Two of these form the long sides of the box under a tabletop model, and carry its deck. The builder is a child with no glue.

- Datum: the middle of the lower edge, on the table.
- The deck's underside is 39.5 mm up. It is 2.5 mm thick, 170 mm long, and has slots 2.4 mm wide: one 15.9 mm long at the middle, and one 9.9 mm long at 65 mm to each side.
- Two end walls, 2.5 mm thick, meet this wall square on, their middles 81.5 mm to each side. Each has a tab 10 mm long and 2.5 mm deep, centred 19.75 mm up, to be gripped.
- Load: about 22 N down on the whole box.
- The wall should not stand out past the deck's ends.
- Quantity: 40,000 a year.

With slots 2.4 mm wide to fill and a press fit wanted, a 2.5 mm sheet gives 0.1 mm of grip. The load is trivial for a wall on edge, so I laser-cut plywood and let the joints set the shape.

The wall is 170 x 39.5 mm, as long as the deck. That leaves 2.3 mm of wood outside each end wall's slot; a shorter wall would soon break out there.

Three tabs rise from the top edge, 16 mm long in the middle and 10 mm at the sides. They are 2.5 mm high, to finish flush with the deck, and have 0.3 mm chamfers so that a child can start them. A slit 1.5 mm wide splits each outer tab and runs 5 mm into the wall.

The end walls' slots are 9.9 x 2.4 mm. The lower corners have 1 mm radii.

The part in CadQuery (millimetres):

```python
"""Long wall. It lies flat, with the middle of its lower edge at the origin and its height along y."""

import cadquery as cq

PLY = 2.5  # as gauged: each batch, 2.3 to 2.7 thick, is cut to its own figure, and a kit comes from one batch
GRIP = 0.1  # a slot is this much smaller than the tab that is pressed into it
SLOT_W = PLY - GRIP  # slots follow the sheet; the kerf never does
SLIT_W, SLIT_DEPTH = 1.5, 5  # of the slit that splits an outer tab, its depth measured from the wall's top edge; no screw goes in it
BASE_L = 170
DECK_Z = 42
WALL_H = DECK_Z - PLY
WALL_CORNER = 1
END_WALL_X = BASE_L / 2 - 3.5
WALL_TAB, WALL_TAB_X, MID_TAB = 10, 65, 16


def tab(width, sheets=1):
    """A tab that stands on y = 0 and passes through so many sheets, with a lead-in at its corners."""
    return (
        cq.Workplane("XY")
        .box(width, sheets * PLY, PLY, centered=(True, False, False))
        .edges("|Z").edges(">Y")
        .chamfer(0.3)
    )


slits = (
    cq.Workplane("XY", origin=(0, WALL_H, 0))
    .pushPoints([(-WALL_TAB_X, 0), (WALL_TAB_X, 0)])
    .rect(SLIT_W, 2 * SLIT_DEPTH)  # stays empty
    .extrude(PLY)
)
slots = (
    cq.Workplane("XY", origin=(0, WALL_H / 2, 0))
    .pushPoints([(-END_WALL_X, 0), (END_WALL_X, 0)])
    .rect(SLOT_W, WALL_TAB - GRIP)
    .extrude(PLY)
)

wall = (
    cq.Workplane("XY")
    .box(BASE_L, WALL_H, PLY, centered=(True, False, False))
    .edges("|Z").edges("<Y")
    .fillet(WALL_CORNER)
    .union(tab(MID_TAB).translate((0, WALL_H, 0)))
    .union(tab(WALL_TAB).translate((-WALL_TAB_X, WALL_H, 0)))
    .union(tab(WALL_TAB).translate((WALL_TAB_X, WALL_H, 0)))
    .cut(slits)
    .cut(slots)
)

result = wall
```
